- Soft packing inside a thermostat's display stack. It holds the lower edge of the LCD glass forward, and the backlight and its holder back against the board.
- Datum: the glass's lower edge, y = 0, y up, mm.
- The gap between glass and backlight is 0.7. Backlight and holder are level.
- The holder's rail lies from y 0 to 1.4, the backlight from y 1.6 upward.
- The visible picture starts at y 3.15; the packing must not show.
- The glass is 61.4 wide.
- It must stay springy for years indoors, take up moulding scatter and not crack the glass.
- It is placed by hand on holder and backlight. Their board is then turned over and swung down on to the glass, which already lies in the shell; the strip must stay put. Yearly need: 100,000.

A gap of 0.7 with some scatter needs something that gives easily and keeps pushing back. Microcellular polyurethane foam does this. A strip 1.0 thick is squeezed by 0.3, or 30%, so it still presses if the gap opens by a tenth or two.

The strip is 2.5 wide. Laid from the glass's lower edge, it covers the holder's rail and 0.9 of the backlight, so one piece holds both. It ends 0.65 below the visible picture. A strip placed by hand may lie 0.5 off: too high, it still ends 0.15 below the picture; too low, it still covers 0.4 of the backlight. A strip 3 wide would end only 0.15 below the picture, and could show by 0.35. At 56 long it spreads the force over most of the 61.4 glass.

Self-adhesive sheet, kiss-cut on a steel-rule die, suits a flat part like this. The adhesive, on the face toward holder and backlight, keeps the strip in place while the board is turned over and swung on to the glass. The corners have a 0.5 radius.

CAD program (CadQuery, mm):

```python
"""Foam strip. At its free height. Squeezed by 30%, it holds the glass's lower edge to the shell, and holder and backlight to the board.

The origin is the middle of the adhesive face, 1.25 above the glass's lower edge; y is up, z toward the glass.
"""

import cadquery as cq

FOAM_L, FOAM_W, FOAM_T = 56, 2.5, 1  # the width keeps it out of the picture when it's laid 0.5 off
r = 0.5

result = (
    cq.Workplane("XY")
    .box(FOAM_L, FOAM_W, FOAM_T, centered=(True, True, False))
    .edges("|Z")
    .fillet(r)
)
```
